- Carries a magnetic encoder ring on the rear end of a motor's hollow shaft. 1,000 a year.
- Datum: the face that the ring lies on, z = 0, motor toward +z; mm.
- Encoder ring: 45 outside, 29 bore, 1 thick, from z −1 to 0, bonded. A sensor reads it from behind across 0.4, which must be adjustable at assembly.
- Shaft: 21.96 diameter, ends at z −4.4, shoulder at z 1.3. Two flats at 90° and 180°, 10.58 from the axis, run 3.4 in from the end.
- A 22 × 30 shim of chosen thickness, 0.3 nominal, lies against the shoulder.
- Control board, fitted afterwards: 27.5 hole, from z −3.6 to −2.4.
- Power board, with parts facing the hub: from z 4.6.
- The motor's magnets lie beyond the power board; their stray field must not upset the reading.
- 3,190 rpm, no outside load.

Steel is chosen for the field: a steel disc behind the ring helps to screen the sensor from the motor. Free-cutting 11SMnPb30 turns cleanly, and zinc protects it. Sleeve, pilot, ring face and bore are cut in one chucking, so the ring runs true to the shaft.

The disc is 45 mm across, as large as the ring, and 1 mm thick. Its back rests on the shim, so changing the shim moves the ring toward or away from the sensor. A pilot of 28.96 mm, 0.8 mm high, centres the ring.

The sleeve is 26 mm outside and passes the control board's hole with 0.75 mm all round. It runs to the end of the shaft and gives 2 mm of wall for two M2 set screws, which bear on the flats. They sit at z = −2.6, behind the ring, so a straight driver reaches them before the control board goes on.

CAD program (FreeCAD, mm):

```python
"""Encoder hub."""

from math import cos, radians, sin

import FreeCAD as App
import Part
from FreeCAD import Vector

SEAM = 0.15
LEAD_IN = 0.3
EDGE = 0.2
SET_SCREW, SET_ANGLES = (2, 2.5, 0.9), (90, 180)  # ISO 4026 M2 x 2.5: d, length, key
GLUE_PLAY = 0.04
CODE_D = 45
CODE_BORE = 29
ENCODER_BORE, SLEEVE_D, SLEEVE_H, DISC_T, CODE_PILOT_H = 22, 26, 4.4, 1, 0.8
SET_Z = -2.6
ENCODER_REAR = [(SLEEVE_D, -SLEEVE_H, LEAD_IN), (SLEEVE_D, -CODE_PILOT_H), (CODE_BORE - GLUE_PLAY, -CODE_PILOT_H, LEAD_IN), (CODE_BORE - GLUE_PLAY, 0), (CODE_D, 0, SEAM)]
ENCODER_BACK = [(CODE_D, DISC_T, SEAM)]
ENCODER_HOLE = [(ENCODER_BORE, DISC_T, LEAD_IN), (ENCODER_BORE, -SLEEVE_H, EDGE)]


def polar(r, angle):
    return r * cos(radians(angle)), r * sin(radians(angle))


def half_section(corners):
    """The half section of a round piece, from (diameter, z) corners; a third size chamfers the corner."""
    points = [Vector(c[0] / 2, 0, c[1]) for c in corners]
    outline = []
    for i, corner in enumerate(corners):
        p = points[i]
        if len(corner) == 3:
            for q in (points[i - 1], points[(i + 1) % len(points)]):
                outline.append(p + (q - p).normalize() * corner[2])
        else:
            outline.append(p)
    return Part.Face(Part.makePolygon(outline + [outline[0]]))


part = half_section(ENCODER_REAR + ENCODER_BACK + ENCODER_HOLE).revolve(Vector(0, 0, 0), Vector(0, 0, 1), 360)

# Set screw holes, started 1 mm outside the sleeve
for angle in SET_ANGLES:
    start = Vector(*polar(SLEEVE_D / 2 + 1, angle), SET_Z)
    inward = Vector(*polar(-1, angle), 0)
    part = part.cut(Part.makeCylinder(SET_SCREW[0] / 2, SET_SCREW[1] + 2, start, inward))

result = part
Part.show(result)
```
